Three of these cut the grass under a low-power robotic mower. Each swings freely on a pivot under a spinning disc and must fold back when it meets a stone.

- The pivots are 58.6 mm from the spindle axis, and the tips must run on a Ø170 circle.
- The pivot is a Ø6 shoulder. Between the screw's head below and the disc's boss above there is 1.4 mm.
- The spindle turns at 3,000 rpm.
- A fixed shield surrounds the blades at a radius of 90 mm.
- Cutting must take little power and stay clean for weeks. The owner should get a second life from each piece before replacing it.
- Wet grass, sap and soil.
- 60,000 a year, plus spares.

Low power calls for a thin, keen edge, so this is a razor-like strip, 0.6 mm thick, in stainless 420, which hardens and resists wet grass. It is sheared from strip, hardened, then ground.

The tip circle fixes the reach: 26 mm from hole to end, with a width of 18 mm, puts the corners at a radius of 85 mm. Nine millimetres behind the hole make the total 35. Both long edges are ground at 20°, so the owner turns the blade over when the first is dull.

The hole is 6.4 mm on the 6 mm shoulder, and 0.8 mm of height stays free, so the blade swings even with some dirt in the joint. It weighs about 2.5 g. At 314 rad/s, with its centre of mass near 68 mm, it pulls outward with 0.0025 × 0.068 × 314² = 17 N. That holds it straight in grass but lets it fold from a stone. On the hole it makes only 17 / (6 × 0.6) = 5 MPa.

The model, in FreeCAD:

```python
"""Blade. z = 0 is its underside; both long edges cut."""

import math
import FreeCAD as App
import Part
from FreeCAD import Vector


def tan(degrees):
    return math.tan(math.radians(degrees))


BLADE = (35, 18, 0.6)
BLADE_HOLE = 6.4
BLADE_EYE, BLADE_BEVEL = 9, 20  # from the blade's heel to its hole; the edges' angle

run = BLADE[2] / tan(BLADE_BEVEL)
profile = Part.makePolygon([
    Vector(-BLADE_EYE, -BLADE[1] / 2, 0),
    Vector(-BLADE_EYE, BLADE[1] / 2, 0),
    Vector(-BLADE_EYE, BLADE[1] / 2 - run, BLADE[2]),
    Vector(-BLADE_EYE, run - BLADE[1] / 2, BLADE[2]),
    Vector(-BLADE_EYE, -BLADE[1] / 2, 0),
])
blade = Part.Face(profile).extrude(Vector(BLADE[0], 0, 0))
blade = blade.cut(Part.makeCylinder(BLADE_HOLE / 2, BLADE[2] + 2, Vector(0, 0, -1)))

result = blade
Part.show(result)
```
